Second reduction in the gearbox of a small mopping robot, an idler that turns freely on a fixed 2 mm steel pin. Heights are from the post that it rests on.
- Driven by a 12-tooth acetal pinion, module 0.6, shifted +0.3, 13.2 mm away, whose teeth lie between 3.85 and 7.55 mm.
- Drives a 38-tooth acetal gear, module 0.6, shifted -0.3, 15 mm away, with teeth from 0.75 to 3.75 mm.
- Ratios: 12:32 in, 12:38 out.
- A boss above keeps it down, at 7.85 mm.
- A disc of the driving gear begins at 7.55 mm and comes within 2.75 mm of the pin's axis.
- Speed 625 rpm; torque up to 12 mN m running and 18 mN m at the motor's current limit.
- Greased, closed room; two hours per charge.
- Needed: 100,000 a year.

Both neighbours are acetal, so I make this gear of nylon: unlike plastics wear less on each other. Wheel and pinion are one moulding, with 32 teeth above and 12 below, and no joint between them has to carry torque.

At 18 mN m the pinion's teeth see 18 / 3.6 = 5 N. Over 3 mm of shared width at module 0.6, with a form factor of 0.3, that is about 9 MPa, which is easy for nylon. The pinion is shifted by +0.3 against undercut and the wheel by -0.3, so both centre distances stay standard.

The wheel is 3 mm thick. Its upper face is cored 1.3 mm deep between hub and rim, which leaves walls of about 1.7 mm that cool evenly and keep the teeth round. The bore is 2.2 mm.

A 4 mm hub stands out 0.3 mm at each end and is 7.3 mm long. In a room of 7.85 mm that leaves 0.55 mm, so the vestige of the pin gate on the hub can't jam it.

The model, in build123d:

```python
"""Middle gear. The top of the post that it rests on is at z = 39.25; the gear is drawn 0.15 mm above it."""

import math
from build123d import *

DRAFT = 0.6
RUN = 0.2
SPUR_MODULE = 0.6
SHIFT = 0.3
BACKLASH = 0.12
PRESSURE = 20
PINION_TEETH = 12
MIDDLE_TEETH = 32
GEAR_W = 3
GEAR_GAP = 0.4
OUTPUT_Z = 40
GEAR_HUB = 4
MIDDLE_Z = OUTPUT_Z + GEAR_W + GEAR_GAP
PIN_D = 2


def polar(r, angle, centre=(0, 0)):
    return centre[0] + r * math.cos(math.radians(angle)), centre[1] + r * math.sin(math.radians(angle))


def lean(height, draft=DRAFT):
    return abs(height) * math.tan(math.radians(draft))


def post(at, d, z0, z1, mode=Mode.ADD, draft=DRAFT):
    """A round boss or cored hole from z0 to z1, where it is d across."""
    with Locations(Plane((*at, z0), z_dir=(0, 0, z1 - z0))):
        if draft:
            return Cone(d / 2 + lean(z1 - z0, draft), d / 2, abs(z1 - z0), align=(Align.CENTER, Align.CENTER, Align.MIN), mode=mode)
        return Cylinder(d / 2, abs(z1 - z0), align=(Align.CENTER, Align.CENTER, Align.MIN), mode=mode)


def bore(at, d, z0, z1, lead=0.0):
    """A straight hole from its mouth at z0, with a lead-in."""
    post(at, d, z0, z1, Mode.SUBTRACT, 0)
    if lead:
        post(at, d, z0, z0 + math.copysign(lead, z1 - z0), Mode.SUBTRACT, 45)


def turned(profile, mode=Mode.ADD, start=0, arc=360):
    """Revolves (radius, z) corners about Z."""
    with BuildSketch(Plane.XZ.rotated((0, 0, start)), mode=Mode.PRIVATE) as section:
        with BuildLine():
            Polyline(*profile, close=True)
        make_face()
    return revolve(section.sketch, Axis.Z, arc, mode=mode)


def half_tooth(module, teeth, shift, radius):
    """Half the angle, in radians, that an involute tooth takes up at that radius."""
    involute = lambda a: math.tan(a) - a
    angle = math.radians(PRESSURE)
    base = module * teeth / 2 * math.cos(angle)
    return (math.pi / 2 + 2 * shift * math.tan(angle) - BACKLASH / 2 / module) / teeth + involute(angle) - involute(math.acos(min(base / radius, 1)))


def spur(module, teeth, shift, z0, z1):
    pitch = module * teeth / 2
    root, tip = pitch + module * (shift - 1.25), pitch + module * (shift + (0.9 if shift > 0 else 1))
    start = max(pitch * math.cos(math.radians(PRESSURE)), root + 0.1)
    at = lambda k, r, side: polar(r, 360 * k / teeth + side * math.degrees(half_tooth(module, teeth, shift, max(r, start))))
    with BuildSketch(Plane.XY.offset(z0), mode=Mode.PRIVATE) as outline:
        with BuildLine():
            for k in range(teeth):
                for side in (-1, 1):
                    Line(at(k, root, side), at(k, start, side))
                    ThreePointArc([at(k, r, side) for r in (start, (start + tip) / 2, tip)])
                Line(at(k, tip, -1), at(k, tip, 1))
                Line(at(k, root, 1), at(k + 1, root, -1))
        make_face()
    return extrude(outline.sketch, z1 - z0, dir=(0, 0, 1))


def web(outer, face, depth=-1.3):
    """Cores a gear's face out between hub and rim."""
    turned([(3, face), (3.1, face + depth), (outer - 0.2, face + depth), (outer, face)], Mode.SUBTRACT)


with BuildPart() as gear:
    spur(SPUR_MODULE, PINION_TEETH, SHIFT, OUTPUT_Z - 0.3, MIDDLE_Z)
    spur(SPUR_MODULE, MIDDLE_TEETH, -SHIFT, MIDDLE_Z, MIDDLE_Z + GEAR_W)
    web(SPUR_MODULE * MIDDLE_TEETH / 2 - 2.6, MIDDLE_Z + GEAR_W)
    post((0, 0), GEAR_HUB, OUTPUT_Z - 0.6, MIDDLE_Z + GEAR_W + 0.3, draft=0)
    bore((0, 0), PIN_D + RUN, OUTPUT_Z - 0.6, MIDDLE_Z + GEAR_W + 0.3, 0.2)

result = gear.part
```
